Two lengthwise members put a 450 kg transformer cabinet on its castors. Design one; the datum is the middle of its underside.

- Castors: centred 295 mm to front and rear, plates 64 x 92, four M8 bolts each on 45 across by 72 along. The wheel can trail 32 further out. Each carries 1,100 N on a level floor.
- Cross channels: 80 wide, centred 180 to front and rear. They bring the transformer's weight to the inner side, 48 from the centreline, between 2 and 42 up. Gussets will be made to suit, 218 from the middle.
- Floor: ends level with the inner side, at the bottom.
- Cabinet: its corner posts lie against the outer side, also 48 from the centreline. Front and rear sheets are 696 apart, with 2 mm radii in the corners.
- Side panel: M5 screws enter the outer side 30 up, at the middle and 250 each way.

We build 600 a year, for indoor use.

The sill is a channel of 4 mm S235, open upward, laser cut, bent and powder coated with the welded cabinet. Its flat back lies on the castor plates, and the bolts go in from above through 9 mm holes.

It is 96 mm wide, so one wall meets the cross channels and the other the corner posts. At 45 mm high the walls stand 3 mm above the cross channels, which leaves room for a weld. The length is 692 mm: each end stops 2 mm short of the cabinet's sheet and so clears the radius in the corner.

The worst bending along its length comes on an uneven floor, where two diagonal castors can carry the whole cabinet, with the loaded wheel swung toward the sill's end: 2,200 × (295 + 32 − 180) = 323 N·m at the cross channel. The section there has about 4,100 mm³, so the stress is 79 MPa against a yield of 235. The weakest section is at the middle, where a panel screw's hole cuts the outer wall. It has about 3,800 mm³ but only half the bending, so the stress is 43 MPa.

Three 6.4 mm holes in the outer wall take M5 clinch nuts for the panel.

The model, in OpenSCAD:

```openscad
// Sill.

$fn = 96;

SHEET = 2;
PLATE = 4;
CLEAR_M8 = 9;  // clearance hole
CLINCH_HOLE = 6.4;
DEPTH = 700;
HEIGHT = 1000;
SILL_W = 96;
SILL_H = 45;
PANEL_SCREW_Z = HEIGHT / 2 - 30;
SIDE_SCREWS = [-250, 0, 250];
CASTOR_Y = DEPTH / 2 - 55;
CASTOR_HOLES = [45, 72];
eps = 0.01;

// Upright rectangle on the x axis, with its two lower corners rounded.
module trough(width, height, r) {
    hull() {
        for (side = [-1, 1])
            translate([side * (width / 2 - r), r])
                circle(r);
        translate([-width / 2, r])
            square([width, height - r]);
    }
}

// U section with its back on the x axis, bent from a sheet of thickness t
// with a radius of 1.5 t along its middle line.
module channel(t, width, height) {
    difference() {
        trough(width, height, 2 * t);
        translate([0, t])
            trough(width - 2 * t, height - t + eps, t);
    }
}

module sill() {
    difference() {
        rotate([90, 0, 0])
            linear_extrude(DEPTH - 4 * SHEET, center = true)
                channel(PLATE, SILL_W, SILL_H);

        // castor screws
        for (end = [-1, 1], i = [-1, 1], j = [-1, 1])
            translate([i * CASTOR_HOLES[0] / 2, end * CASTOR_Y + j * CASTOR_HOLES[1] / 2, -eps])
                cylinder(d = CLEAR_M8, h = PLATE + 2 * eps);

        // side panel screws, in the +x flange only
        for (y = SIDE_SCREWS)
            translate([SILL_W / 2 - PLATE - eps, y, HEIGHT / 2 - PANEL_SCREW_Z])
                rotate([0, 90, 0])
                    cylinder(d = CLINCH_HOLE, h = PLATE + 2 * eps);
    }
}

sill();
```
